The right drive wheel of a cleaning robot hangs on a swinging gear tray. Design what closes the tray's outer side and carries the outer ends of its shafts.

Datum: the wheel axle at the tray's joint face; x rearward, z up, depth inward, in mm.

- The ABS tray has a wall 1.6 thick. Its outline is the taut line round four circles: radius 15.5 at (0, 0), 14.5 at (-46, 5.9), 4.5 at (-49, -11), 5.5 at (5.5, 14.9).
- Gear pins of 2 at (-16.8, 0.6), (-31.2, 6.4) and (-39.8, -2.6) stand 0.3 proud of the joint face. Their gears end at depth 1.4; the one on the first pin is 24.7 across there, and 4 thick.
- A sintered bush, 6 outside and 4 long, carries the axle's 4 mm journal from depth 4 to 0. It takes up to 34 N. The journal ends 0.2 proud of the joint face, and the gear on the axle ends at depth 4.2.
- A 4 mm pivot pin passes through at (-49, -11).
- Tray screw posts: (-30, -9.8), (-54.5, 8.5), (5.5, 14.9), tips at depth 1.7, for thread-forming screws of 2.2 with heads 4.2 across and 1.8 high.
- A chassis stop bears on the top edge from x -1 to 5, with up to 25 N.
- The well's wall is 2.4 outside the joint face, and 2.8 at the pivot.
- Hair and wet dust surround it. 50,000 a year.

One moulding has to hold five axes in line, so I shape it in ABS, the tray's own material, in a plain two-plate mould.

The plate is 1.8 mm thick, which leaves 0.6 to the well's wall. Bosses reach in to within 0.2 mm of the gears and hold the pin ends. The bush sits in an 8.3 mm boss, with a bore half a percent under its size. At 34 N the axle presses on it with 34 / (4 x 4) = 2.1 MPa. Beyond the bush the plate is closed, so no hair reaches the journal.

A 1 mm rib follows the outline and laps 1.1 mm into the tray, which turns the joint into a corner for dust.

The screw heads sink 2 mm, with 1.5 mm left under them. The chassis stop meets a straight top edge: 25 N on 6 x 1.8 mm is 2.3 MPa. A low collar round the pivot hole stands 0.6 mm out from the plate.

CAD program (build123d, mm):

```python
"""Right gear cover.

x runs rearward and z outward from the tray's inner face; the joint face is at z = 13.
It is drawn with y up and the axle at (4, 31). The last step mirrors it, so that in the result y runs down and the axle is at (4, -31).
"""

import math
from build123d import *

SIDES = LEFT, RIGHT = -1, 1


def polar(radius, angle, about=(0, 0)):
    return about[0] + radius * math.cos(math.radians(angle)), about[1] + radius * math.sin(math.radians(angle))


DRAFT = 0.6
LAND = 2.9
LEAD_IN = 0.4
CLEAR = 2.6
SINK = 4.7
AXLE = _, AXLE_Z = 4, 31
PIVOT = PIVOT_X, PIVOT_Z = -45, 20
CASE_W = 13
CASE_FLOOR = 1.8
CASE_WALL = 1.6
STAGES = [(0.6, 41, 15, 178), (0.5, 48, 14, 158), (0.5, 38, 12, 226), (0.5, 28, 14, 126)]  # from the axle: module, wheel, pinion, bearing of the next shaft
SHAFTS = [AXLE]
for _module, _wheel, _pinion, _bearing in STAGES:
    SHAFTS.append(polar(_module * (_wheel + _pinion) / 2, _bearing, SHAFTS[-1]))
MOTOR = _, MOTOR_Z = SHAFTS[-1]
GEAR_W0 = 3.2
GEAR_W1 = 11.6
CASE_TOP = MOTOR_Z + 14.5
CASE_SCREWS = [(-26, 21.2), (-50.5, 39.5), (9.5, CASE_TOP - 5.5)]
JOURNAL_D = 4
SHAFT_W = (-15.2, -6.2, 2.2, GEAR_W0, 8.8, 13.2)
PIVOT_D = 4
OUTER_BUSH = (JOURNAL_D, 6, 4)
BUSH_PRESS = 0.005
CUT = Mode.SUBTRACT


def disc(diameter, at=(0, 0)):
    with BuildSketch() as sketch, Locations(at):
        Circle(diameter / 2)
    return sketch.sketch


def hull(circles):
    """The taut outline round circles (x, y, radius) that are listed anticlockwise."""
    count, normals = len(circles), []
    for (x0, y0, r0), (x1, y1, r1) in zip(circles, circles[1:] + circles[:1]):
        normals.append(math.degrees(math.atan2(y1 - y0, x1 - x0) - math.acos((r0 - r1) / math.hypot(x1 - x0, y1 - y0))))
    with BuildSketch() as sketch:
        with BuildLine():
            for k, (x, y, r) in enumerate(circles):
                start, sweep, (nx, ny, nr) = normals[k - 1], (normals[k] - normals[k - 1]) % 360, circles[(k + 1) % count]
                ThreePointArc(*(polar(r, start + sweep * part, (x, y)) for part in (0, 0.5, 1)))
                Line(polar(r, normals[k], (x, y)), polar(nr, normals[k], (nx, ny)))
        make_face()
    return sketch.sketch


def prism(sketches, z0, z1, taper=DRAFT):
    """Sketches extruded from z0, where they are true, to z1; they narrow on the way by the taper."""
    solids, way = [], Vector(0, 0, math.copysign(1, z1 - z0))
    for sketch in sketches if isinstance(sketches, list) else [sketches]:
        for face in sketch.faces():
            solid = Solid.extrude(Pos(0, 0, z0) * face, way * abs(z1 - z0))
            flanks = [f for f in solid.faces() if abs(f.normal_at().Z) < 0.5]
            solids.append(solid.draft(flanks, Plane((0, 0, z0), z_dir=way), taper) if taper else solid)
    return solids[0] if len(solids) == 1 else Compound(solids)


def pad(sketches, z0, z1, taper=DRAFT, mode=Mode.ADD):
    add(prism(sketches, z0, z1, taper).solids(), mode=mode)


def pocket(sketches, z0, z1, taper=DRAFT):
    pad(sketches, z0, z1, taper, CUT)


def hole(places, diameter, mouth, floor, taper=0):
    pocket([disc(diameter, at) for at in places], mouth, floor, taper)


def lead_in(places, diameter, mouth, floor, size=LEAD_IN):
    """The chamfer at the mouth of a bore."""
    hole(places, diameter + 2 * size, mouth, mouth + math.copysign(size + 0.1, floor - mouth), 45)


def seat(places, diameter, mouth, floor, taper=DRAFT):
    """A bore that seats a bush, pin or bearing: a straight land at its floor, draft from there to the mouth, and a lead-in."""
    land = floor + math.copysign(LAND, mouth - floor)
    hole(places, diameter, land, floor)
    hole(places, diameter, land, mouth, -taper)
    lead_in(places, diameter, mouth, floor)


def case_outline(inset=0):
    return hull([(x, z, r - inset) for x, z, r in ((*PIVOT, 4.5), (*AXLE, 15.5), (*CASE_SCREWS[2], 5.5), (*MOTOR, 14.5))])


side = RIGHT

pins, outside = SHAFTS[1:-1], CASE_W + CASE_FLOOR
with BuildPart() as cover:
    pad(case_outline(), CASE_W, outside, 0)
    pad(case_outline(CASE_WALL + 0.1) - case_outline(CASE_WALL + 1.1), CASE_W, CASE_W - 1.1, 0)  # the lap
    pad([disc(4.6, at) for at in pins], CASE_W, GEAR_W1 + 0.2, 0)
    pad([disc(7, at) for at in CASE_SCREWS], CASE_W, CASE_W - 1.7, 0)
    pad(disc(8.3, AXLE), CASE_W, SHAFT_W[4] + 0.2)
    pad(disc(7.5, PIVOT), outside, outside + 0.6, 0)
    hole(pins, 2.05, GEAR_W1, CASE_W + 0.5)
    lead_in(pins, 2.05, GEAR_W1 + 0.2, CASE_W)
    seat([AXLE], OUTER_BUSH[1] * (1 - BUSH_PRESS), SHAFT_W[4] + 0.2, CASE_W)  # the bush is shut in between this floor and the output gear
    hole([AXLE], JOURNAL_D + 0.6, CASE_W, CASE_W + 0.6)
    hole([PIVOT], PIVOT_D + 0.2, CASE_W - 2, outside + 1)
    lead_in([PIVOT], PIVOT_D + 0.2, outside + 0.6, CASE_W, 0.3)
    hole(CASE_SCREWS, SINK, outside, outside - 2)
    hole(CASE_SCREWS, CLEAR, CASE_W - 1.7, outside)
    if side == RIGHT:
        mirror(about=Plane.XZ, mode=Mode.REPLACE)

result = cover.part
```
